This rail joins a front and a rear leg at the top of a swivel stool's base, and carries one end of the bearer under the swivel. There is no lower rail on that side.

Heights are below the base's top; distances are from the stool's centre line.
- Leg faces: 252 mm apart at 23 mm down, spreading downward at 4° each. The rail leans 4° too, top inward.
- Leg mortises: 28 high, 10 wide, round-ended, 30.5 deep, centred 29 mm down and 148.5 mm out.
- Bearer: meets the inner face 135 mm out, 26 mm down, with a flat tenon 48 × 10 × 15 at mid-length.
- Two corner blocks: each has two 4 mm screws entering the inner face by 16 mm, 85 mm from mid-length, 14 and 34 mm down.
- The swivel's plate reaches 133 mm out. The seat passes 6 mm above the base.
- Loads: 750 N down from the bearer; 66 Nm of racking at each leg.
- Dry indoor use; 1,000 a year.

Racking decides this piece, since no lower rail shares it. The tenons use the full depth of the leg mortises, 30 mm, which puts about 6 MPa in the glue where roughly 10 is allowed. With no help from the shoulders, the tenon's root would see about 60 MPa; beech bears about 110.

The body is 45 high and 20 thick. The bearer's 750 N at mid-span gives 47 Nm and about 7 MPa, even with the bearer's mortise cut 15.5 mm deep into the inner face. The tenons sit 6 mm below the middle of the rail and 3 mm toward its outside, where the leg mortises are.

It is sawn from moulded stock with 2 mm eased edges. The shoulders follow the legs' splay. The tenons are routed with round edges, 0.15 mm under the mortise size for glue, and their tips are chamfered so that they start easily. Four pilot holes, 16.5 deep, take the block screws.

CAD program (OpenSCAD, mm):

```openscad
// Side apron. The origin is the middle of its body: X runs along it, +Y points toward the stool's middle, and Z runs up its leaning faces.

$fn = 96;
eps = 0.01;

EASE = 2; // radius of eased edges
// round-edged tenons with chamfered tips
TENON_T = 10;
TENON_L = 15;
TENON_LEAD = 1;
// off a tenon's sides, and added to its mortise's depth
GLUE_PLAY = 0.15;
END_PLAY = 0.5;
RAIL_TENON = 28;
SCREW_L = 30;
SCREW_PILOT = 2.8;
BASE_H = 670;
BASE_TOP = 325;
SPLAY = 4;
LEG = 38;
RAIL_T = 20;
APRON_H = 45;
SIDE_TENON_L = 30;
// apron tenons lie low and outward, which leaves wood over and between the mortises
TENON_DROP = 6;
TENON_OUT = 3;
BEARER_TENON = 48;
BLOCK_SEAT = 14;
BLOCK_SCREW_X = 85;
BLOCK_PITCH = 20;
SWIVEL_H = 22;
SEAT_GAP = 6;
SLOPE = tan(SPLAY);
APRON_Z = BASE_H - (APRON_H + RAIL_T * SLOPE) / 2;
SEAT_Z = BASE_H + SEAT_GAP;
SWIVEL_Z = SEAT_Z - SWIVEL_H;
BEARER_Z = SWIVEL_Z - RAIL_T / 2;
MORTISE_DEPTH = TENON_L + END_PLAY;

// From the middle of the stool to a leg's axis, along X or Y, at height z.
function spread(z) = (BASE_TOP - LEG) / 2 + (BASE_H - z) * SLOPE;

// the shoulders lean with the legs; half is their distance from the middle at the tenons' axis
half = spread(APRON_Z) - LEG / 2 / cos(SPLAY) + TENON_DROP * SLOPE;
top = half - (APRON_H / 2 + TENON_DROP) * SLOPE;
bottom = half + (APRON_H / 2 - TENON_DROP) * SLOPE;

BEARER_MORTISE = [0, RAIL_T / 2, (BEARER_Z - APRON_Z) / cos(SPLAY) + RAIL_T / 2 * SLOPE];
APRON_PILOT_DEPTH = SCREW_L - BLOCK_SEAT + END_PLAY;

// Round-ended slot along X, of overall length l and width d.
module slot(l, d) {
    hull()
        for (side = [-1, 1])
            translate([side * (l - d) / 2, 0])
                circle(d = d);
}

module stick() {
    intersection() {
        rotate([90, 0, 90])
            linear_extrude(height = 2 * (bottom + eps), center = true)
                offset(r = EASE)
                    square([RAIL_T - 2 * EASE, APRON_H - 2 * EASE], center = true);
        rotate([90, 0, 0])
            linear_extrude(height = RAIL_T + 2 * eps, center = true)
                polygon([
                    [-bottom, -APRON_H / 2 - eps],
                    [bottom, -APRON_H / 2 - eps],
                    [bottom, -APRON_H / 2],
                    [top, APRON_H / 2],
                    [top, APRON_H / 2 + eps],
                    [-top, APRON_H / 2 + eps],
                    [-top, APRON_H / 2],
                    [-bottom, -APRON_H / 2]
                ]);
    }
}

module tenon() {
    l = RAIL_TENON - GLUE_PLAY;
    d = TENON_T - GLUE_PLAY;
    translate([half, -TENON_OUT, -TENON_DROP])
        rotate([0, 90 - SPLAY, 0])
            translate([0, 0, -eps])
                hull() {
                    linear_extrude(height = SIDE_TENON_L - TENON_LEAD + eps)
                        slot(l, d);
                    linear_extrude(height = SIDE_TENON_L + eps)
                        slot(l - 2 * TENON_LEAD, d - 2 * TENON_LEAD);
                }
}

module mortise() {
    translate(BEARER_MORTISE)
        rotate([90, 0, 0])
            translate([0, 0, -eps])
                linear_extrude(height = MORTISE_DEPTH + eps)
                    slot(BEARER_TENON, TENON_T);
}

module pilots() {
    for (x = [-1, 1] * BLOCK_SCREW_X, z = [-1, 1] * BLOCK_PITCH / 2)
        translate([x, RAIL_T / 2, z])
            rotate([90, 0, 0])
                translate([0, 0, -eps])
                    cylinder(d = SCREW_PILOT, h = APRON_PILOT_DEPTH + eps);
}

difference() {
    union() {
        stick();
        tenon();
        mirror([1, 0, 0]) tenon();
    }
    mortise();
    pilots();
}
```
